- Closes the sensor bay on top of a valve drive's housing and shields two light gates from stray light.
- Lengths count from the housing's rear face, heights from its axis.
- Housing: a tube about 40 mm across, with a flange that ends at 2.5 mm. Two ledges, on corner bosses of the same length, run from there to 31.7 mm; at 19 mm they are 22 mm apart, with undersides 18.6 mm high.
- Sensor board: 19.2 × 14 mm, lying loose from 17.6 to 36.8 mm, top face 19.1 mm high. The bay ends at 38.1 mm. The board must neither lift nor slide.
- Cable: 3.4 mm thick, leaving rearwards with its centre 22.3 mm high. A tug must not reach its plug.
- Fitted from above by hand, once the cable is plugged in.
- Solvent leaks drain below and ahead, away from this part.
- 3,000 a year.

One moulding can close the bay, hold the board and grip the cable, which saves screws and a clamp.

Two barbs hook about 0.7 mm under the ledges. They sit near mid-length, where the 1.2 mm side walls can spring inwards. PC-ABS takes that bend more readily than a glass-filled plastic. Acetonitrile would attack it, so it depends on leaks draining elsewhere. The barbs are at the walls' lower edge, so the mould parts round them without slides.

Two ribs end 0.2 mm above the board and keep it down. A tongue fills the space between the board's front edge and the bay's end, with 0.1 mm of play on each side, and so locates both board and cover.

The cable's top is 24.0 mm high. A raised pad gives 24.1 mm inside; ahead of it the roof drops to 21.7 mm outside. The notch in the rear wall is 2.9 mm wide and squeezes the cable by 0.5 mm. It is open below, so the cover drops over a cable already in place. Bumps and ribs on top are 0.6 mm high.

The part in CadQuery (millimetres):

```python
"""Cover. x is the station and z the height over the axis."""

import cadquery as cq
from math import radians, tan

DRAFT = 0.6
SLOPE = tan(radians(DRAFT))
PCB_T = 1.6
BOSS_L = 31.7
THREAD_D = 39
THREAD_FROM = 63.5
BAY_FROM = 17.5
BAY_TO = 38.1
BAY_FLOOR = 17.5
LEDGE_Z = 18.4
CABLE_D, CABLE_H, CABLE_GRIP = 3.4, 22.3, 2.9  # the cover's grip
SENSOR_L, SENSOR_W = 19.2, 14
SENSOR_AT = BAY_FROM + 0.1 + SENSOR_L / 2
COVER_FROM, COVER_TO, COVER_W, COVER_TOP, COVER_WALL = 2.6, 50.2, 21.5, 21.7, 1.2
SKIRT_REAR, SKIRT_FRONT = 17.3, 16.2
BARB_FROM, BARB_L, BARB_Y, BARB_TIP, BARB_PLAY = 19, 5, 11.7, 17.85, 0.15  # midway, where the sides give
PAD_FROM, PAD_TO, PAD_W, PAD_TOP, GRIP_H = COVER_FROM + 0.1, 37.7, 16, 25.2, 0.6
BUMP_D, BUMP_PITCH, BUMP_FROM, GRIP_RIB_PITCH, GRIP_RIB_FROM = 2.2, 4, 6, 2.5, 38.3


def tube_r(z):
    return THREAD_D / 2 + (THREAD_FROM - z) * SLOPE


def pad_outline(inset=0):
    r = PAD_W / 2 - inset
    centre = PAD_TO - PAD_W / 2
    return (
        cq.Workplane("XY", origin=(0, 0, COVER_TOP - COVER_WALL))
        .moveTo(PAD_FROM + inset, -r)
        .lineTo(centre, -r)
        .threePointArc((centre + r, 0), (centre, r))
        .lineTo(PAD_FROM + inset, r)
        .close()
    )


def cover_room():
    """What the cover leaves free below it."""
    outline = (
        cq.Sketch()
        .rect(COVER_TO - COVER_FROM - 2 * COVER_WALL, COVER_W - 2 * COVER_WALL)
        .vertices()
        .fillet(0.6)
    )
    room = (
        cq.Workplane("XY", origin=((COVER_FROM + COVER_TO) / 2, 0, SKIRT_FRONT - 1))
        .placeSketch(outline)
        .extrude(COVER_TOP - COVER_WALL - SKIRT_FRONT + 1, taper=2 * DRAFT)
    )
    return room.union(pad_outline(COVER_WALL).extrude(PAD_TOP - COVER_TOP + 0.1, taper=2 * DRAFT))


def cover_underside():
    """The housing's tube and bosses with play, room for the sides to spring in, and the notch that grips the cable."""
    tube = (
        cq.Workplane("YZ", origin=(-COVER_TO, 0, 0))
        .circle(tube_r(-COVER_TO) + 0.1)
        .extrude(3 * COVER_TO, taper=DRAFT)
    )
    spring = (
        cq.Workplane("YZ", origin=(COVER_FROM + 2, 0, 0))
        .circle(tube_r(BARB_FROM) + 0.5)
        .extrude(BOSS_L - COVER_FROM - 2)
    )
    bosses = (
        cq.Workplane("XZ")
        .polyline([(-COVER_TO, 0), (2 * COVER_TO, 0), (2 * COVER_TO, SKIRT_FRONT), (BOSS_L + 0.8, SKIRT_FRONT),
                   (BOSS_L + 0.2, SKIRT_REAR), (-COVER_TO, SKIRT_REAR)])
        .close()
        .extrude(COVER_TO, both=True)
    )
    notch = (
        cq.Workplane("YZ", origin=(-COVER_TO, 0, 0))
        .moveTo(-CABLE_GRIP / 2, CABLE_H - CABLE_D)
        .lineTo(CABLE_GRIP / 2, CABLE_H - CABLE_D)
        .lineTo(CABLE_GRIP / 2, CABLE_H)
        .threePointArc((0, CABLE_H + CABLE_GRIP / 2), (-CABLE_GRIP / 2, CABLE_H))
        .close()
        .extrude(COVER_TO + COVER_FROM + 2 * COVER_WALL)
    )
    return tube.union(spring).union(bosses).union(notch)


cover = (
    cq.Workplane("XY", origin=((COVER_FROM + COVER_TO) / 2, 0, SKIRT_FRONT))
    .placeSketch(cq.Sketch().rect(COVER_TO - COVER_FROM, COVER_W).vertices().fillet(1.8))
    .extrude(COVER_TOP - SKIRT_FRONT, taper=2 * DRAFT)
    .faces(">Z").edges().fillet(0.8)
)
cover = (
    cover.union(pad_outline().extrude(PAD_TOP - COVER_TOP + COVER_WALL, taper=2 * DRAFT))
    .faces(">Z").edges().fillet(1)
)

# grip bumps
bumps = (
    cq.Workplane("XY", origin=(0, 0, PAD_TOP))
    .pushPoints([(BUMP_FROM + k * BUMP_PITCH, row * BUMP_PITCH) for row in (-1, 0, 1) for k in range(8 - abs(row))])
    .circle(BUMP_D / 2)
    .extrude(GRIP_H, taper=20)
)
cover = cover.union(bumps)

# thumb ribs, steep toward the front
for k in range(4):
    rib = (
        cq.Workplane("XZ", origin=(GRIP_RIB_FROM + k * GRIP_RIB_PITCH, 0, COVER_TOP))
        .polyline([(0, 0), (2.2, 0), (2, GRIP_H), (1.4, GRIP_H)])
        .close()
        .extrude(PAD_W / 2, both=True)
    )
    cover = cover.union(rib)

# barbs
catch, root = LEDGE_Z + BARB_FROM * SLOPE - BARB_PLAY, COVER_W / 2 - 0.2
barb = (
    cq.Workplane("YZ", origin=(BARB_FROM, 0, 0))
    .polyline([(root, SKIRT_REAR), (COVER_W / 2, SKIRT_REAR), (BARB_Y, BARB_TIP), (BARB_Y, catch), (root, catch)])
    .close()
    .extrude(BARB_L)
)
cover = cover.union(barb).union(barb.mirror("XZ"))

cover = cover.cut(cover_room()).cut(cover_underside())

# ribs that hold the sensor board down
board_ribs = (
    cq.Workplane("XY", origin=(SENSOR_AT - 3, 0, BAY_FLOOR + PCB_T + 0.2))
    .pushPoints([(0, -(SENSOR_W - 1) / 2), (0, (SENSOR_W - 1) / 2)])
    .rect(10, 1.2)
    .extrude(PAD_TOP - 1 - BAY_FLOOR - PCB_T, taper=-DRAFT)
)
# tongue in the bay's front end
tongue = (
    cq.Workplane("XY", origin=(BAY_TO - 0.65, 0, COVER_TOP - 0.5))
    .rect(1.1, 5)
    .extrude(BAY_FLOOR + 1.1 - COVER_TOP)
)

result = cover.union(board_ribs).union(tongue)
```
